- The tilting part of a robot's wrist. Origin: where the bending axis (y) meets the torch axis (x).
- Fork: 117 wide inside; the housing swings −110 to +130 degrees in it.
- Bending reducer, left: spigot 62, face at y 42, seven M4 threads and a 4 mm dowel on 50.
- Pivot, right: spigot 36, face at y −57, six M4 on 46. A bevel pair lies behind it.
- Side shaft's sleeve: 20 across, x 20 to 58, at y −42, z 0.3. After assembly a 2 mm pin in its holes at x 42.5 turns and slides it, and it is locked. The shaft's pinion drives a gear 71.4 across, x 60 to 70, on the torch axis.
- Torch bearing: 76 across, x 72 to 80, clamped by a 109 mm ring with eight M3 on 100. Rear seal 60 by 5.
- A 24 mm cable runs through and bows between the sides.
- Peaks: 34 N m bending, 14 N m turning.
- 1,000 a year, light.

Two cheeks and a ring, open at the back: that shape lets the cable bow while both drives pass beside it. I cast it in one piece in A356, for low weight, and bore all the seats.

The gap between the cheeks is 51 mm. The right cheek is the thicker, 33 mm, because it holds the bevels and the side shaft. The shaft's bore leaves 8 mm to the cable's gap and breaks into the gear's room, so the pinion can reach the gear. A slot in the cheek's face lets a pin turn the sleeve, and an M6 screw from below locks it.

The reducer's screws pull through a 9 mm web from inside the gap. A driver can't turn there, so seven 7.5 mm holes in the right cheek line up with them. They are used before the pivot goes on.

The machined bosses leave 1.5 mm to the fork on each side.

The part in CadQuery (millimetres):

```python
"""Wrist housing."""

import math
import cadquery as cq

STOCK = 2.5  # on the machined faces of castings
LEAD = 0.5  # lead-in chamfer of seats and spigots
MARK_WIDTH = 3.175

FORK_HALF = 58.5
MARK_LUG_ANGLE = 15
TOMMY_X = 42.5  # from the J5 axis
WRIST_HALF, WRIST_GAP, WRIST_R = FORK_HALF - 1.5, (-24, 27), 48
WRIST_SIDE = WRIST_HALF - 1.5  # as cast, beside the machined bosses
RING_OUTER, RING_X = 109, (44, 82)
SIDE_SHAFT = (-42, 0)
ECCENTRIC = 0.3


def polar(r, angle, at=(0, 0)):
    return at[0] + r * math.cos(math.radians(angle)), at[1] + r * math.sin(math.radians(angle))


def circle_of(d, count, start=0):
    return [polar(d / 2, start + 360 * k / count) for k in range(count)]


def turned(mouth, steps, points=((0, 0),)):
    """A closed outline of (diameter, level), revolved about the normal of the mouth's plane at each point."""
    outline = [(d / 2, level) for d, level in steps]
    tool = cq.Workplane("XZ").polyline(outline).close().revolve(360, (0, 0, 0), (0, 1, 0)).val()
    return mouth.pushPoints(list(points)).eachpoint(lambda loc: tool.moved(loc), True)


def seat(mouth, d, depth, at=(0, 0), fit=True):
    """A machined round recess. fit: it locates something and has a lead-in."""
    lip = [(d + 2 * LEAD, STOCK), (d + 2 * LEAD, 0), (d, -LEAD)] if fit else [(d, STOCK)]
    return turned(mouth, [(0, STOCK), *lip, (d, -depth), (0, -depth)], [at])


def blind(mouth, points, d, thread, drill, depth):
    """Blind holes with a drill point, of size d down to the end of the thread."""
    tip = depth + drill / 2 * math.tan(math.radians(20))
    steps = [(0, STOCK), (d, STOCK), (d, -thread)]
    if drill != d:
        steps += [(drill, -thread), (drill, -depth)]
    return turned(mouth, steps + [(0, -tip)], points)


x0, x1 = RING_X

# the body wraps two circles
lean = math.degrees(math.acos((WRIST_R - 64) / 110))
wrist = (
    cq.Workplane("XZ")
    .moveTo(*polar(WRIST_R, lean))
    .threePointArc((-WRIST_R, 0), polar(WRIST_R, -lean))
    .lineTo(*polar(64, -lean, (110, 0)))
    .threePointArc((110 + 64, 0), polar(64, lean, (110, 0)))
    .close()
    .extrude(WRIST_SIDE, both=True)
    .faces("|Y")
    .edges()
    .fillet(5)
)
envelope = (
    cq.Workplane("XY")
    .moveTo(-60, 80)
    .spline(
        [(5, 74), (45, 60), (x1 - 10, RING_OUTER / 2)],
        tangents=[(1, 0), (1, 0)],
        includeCurrent=True,
    )
    .lineTo(x1, RING_OUTER / 2)
    .lineTo(x1, 0)
    .lineTo(-60, 0)
    .close()
    .revolve(360, (0, 0, 0), (1, 0, 0))
)
wrist = wrist.intersect(envelope)

# the gap of the fork
gap = (
    cq.Workplane("XY")
    .box(x0 + 80, WRIST_GAP[1] - WRIST_GAP[0], 160)
    .edges("|Z")
    .fillet(10)
    .translate(((x0 - 80) / 2, sum(WRIST_GAP) / 2, 0))
)
wrist = wrist.cut(gap)

# machined bosses
for y in (-45, WRIST_HALF):
    wrist = wrist.union(cq.Workplane("XZ", origin=(0, y, 0)).circle(38).extrude(WRIST_HALF - 45))

# these stay as cast
screw_room_floor = WRIST_GAP[1] + 6
wrist = wrist.cut(cq.Workplane("XZ", origin=(0, screw_room_floor, 0)).circle(31).extrude(7))
wrist = wrist.cut(cq.Workplane("YZ", origin=(x0 - 12, 0, 0)).circle(23).extrude(x1 + 5 - x0 + 12))

# J5 output seat and bevel room
output_floor = WRIST_HALF - 15
wrist = wrist.cut(seat(cq.Workplane("ZX", origin=(0, WRIST_HALF, 0)), 62, 15))
wrist = wrist.cut(seat(cq.Workplane("XZ", origin=(0, -WRIST_HALF, 0)), 36, 29.5))

# J6 bearing seat, gear room, rear seal seat and cable way
wrist = wrist.cut(seat(cq.Workplane("YZ", origin=(x1, 0, 0)), 76, 10))
wrist = wrist.cut(seat(cq.Workplane("YZ", origin=(x1 - 10, 0, 0)), 73, 14, fit=False))
wrist = wrist.cut(seat(cq.Workplane("YZ", origin=(x1 - 24, 0, 0)), 60, 5))
wrist = wrist.cut(seat(cq.Workplane("YZ", origin=(x1 - 29, 0, 0)), 52, x1 - 29 - x0 - 4, fit=False))

# side bore
wrist = wrist.cut(seat(cq.Workplane("YZ", origin=(x1, 0, 0)), 20, 68, (SIDE_SHAFT[0], ECCENTRIC)))

# J5 output screws, M4, and the ways for their driver
output_points = circle_of(50, 8)[1:]
wrist = wrist.cut(
    cq.Workplane("XZ", origin=(0, output_floor, 0))
    .pushPoints(output_points)
    .circle(4.5 / 2)
    .extrude(output_floor - screw_room_floor + STOCK)
)
wrist = wrist.cut(
    cq.Workplane("XZ", origin=(0, WRIST_GAP[0], 0))
    .pushPoints(output_points)
    .circle(7.5 / 2)
    .extrude(WRIST_HALF + WRIST_GAP[0] + STOCK)
)

# J5 dowel
wrist = wrist.cut(blind(cq.Workplane("ZX", origin=(25, output_floor, 0)), [(0, 0)], 4, 6, 4, 6))

# trunnion screws, M4, and ring screws, M3
wrist = wrist.cut(
    blind(cq.Workplane("XZ", origin=(0, -WRIST_HALF, 0)), circle_of(46, 8, 22.5)[1:-1], 4, 12, 3.3, 14)
)
wrist = wrist.cut(blind(cq.Workplane("YZ", origin=(x1, 0, 0)), circle_of(100, 8, 22.5), 3, 8, 2.5, 10))

# sleeve set screw, M6, from below, so its key passes between the fork's tips
sleeve_set = cq.Workplane("XY", origin=(33, SIDE_SHAFT[0], -20))
wrist = wrist.cut(sleeve_set.circle(3).extrude(11))
wrist = wrist.cut(sleeve_set.circle(3.5).extrude(-36))

# tommy way
wrist = wrist.cut(
    cq.Workplane("XZ", origin=(0, -WRIST_SIDE + 6, 0))
    .pushPoints([(TOMMY_X, ECCENTRIC)])
    .slot2D(2 * 3.6 + 4.763, 4.763, 90)
    .extrude(6 + STOCK)
)

# zero mark: it lines up with its mate on the next link when the axis stands at its zero
wrist = wrist.cut(
    cq.Workplane("XZ", origin=(0, -WRIST_SIDE + 2, 0))
    .pushPoints([polar((48 + 64) / 2, MARK_LUG_ANGLE)])
    .slot2D(64 - 48 + MARK_WIDTH, MARK_WIDTH, MARK_LUG_ANGLE)
    .extrude(2 + STOCK)
)

result = wrist
```
